A skimmer's waste cup needs a cover that the owner lifts off by hand, that keeps foam spray in and lets about 650 litres of spent air out each hour. It rests on the cup's clear wall, whose top end is the datum: 159 mm outside over the last 2.5 mm, 160 mm below that, and about 154 mm inside. A splash skirt, a tube 23 mm long and 109 mm outside at its end with a 3 mm wall, hangs from the cover on the same axis and starts level with the datum, above a 90 mm riser that ends 27 mm lower; the air is warm and salty, and the yearly need is 1,000.

Nothing here carries load, so the choice is for cheap work and a good hand fit: a disc routed from 6 mm PVC sheet, with both edges chamfered 1 mm.

Its 168 mm diameter stands 4 mm past the cup's wall, which gives fingertips an edge to lift by. The wall enters a groove 2 mm deep and 159.6 mm across, loose enough to lift off without a pull. The skirt's groove is closer, 109.4 mm, because that joint is cemented.

Six 4 mm vents lie on a 65 mm radius, between the skirt and the wall, so foam thrown up from the riser meets the skirt before it can reach them. Together they open 75 mm². At 650 l/h the air leaves at 2.4 m/s, which takes less than 10 Pa.

CAD program (FreeCAD, mm):

```python
"""Lid. z = 0 lies on its underside, 2 mm below the datum, the top end of the cup's wall."""

import FreeCAD as App
import Part
from FreeCAD import Vector

SHEET = 6
WALL = 3
EDGE = 1  # chamfer on sheet
FIT = 0.4
PLAY = 0.6
SIZED, BORE_PLAY = 1, 2  # on the diameter: large tube varies by 1, so its ends are turned down that far, and their seats stay clear of the raw bore
SEAT = 2
CUP_D = 160
LID_D = 168
SKIRT_D = 110
VENT_D, VENT_R, VENTS = 4, 65, 6


def band(d, wall, height):
    """The ring that a tube's end covers."""
    return Part.makeCylinder(d / 2, height).cut(Part.makeCylinder(d / 2 - wall, height))


def groove(d, play=FIT):
    """The seat of a large tube: it fits the turned outside and clears the raw bore."""
    return band(d - SIZED + play, WALL + (BORE_PLAY - SIZED + play) / 2, SEAT)


lid = Part.makeCylinder(LID_D / 2, SHEET)
lid = lid.makeChamfer(EDGE, [e for e in lid.Edges if isinstance(e.Curve, Part.Circle)])

vent = Part.makeCylinder(VENT_D / 2, SHEET, Vector(VENT_R, 0, 0))
vents = [vent.rotated(Vector(0, 0, 0), Vector(0, 0, 1), i * 360 / VENTS) for i in range(VENTS)]

result = lid.cut([groove(CUP_D, PLAY), groove(SKIRT_D)] + vents)
Part.show(result)
```
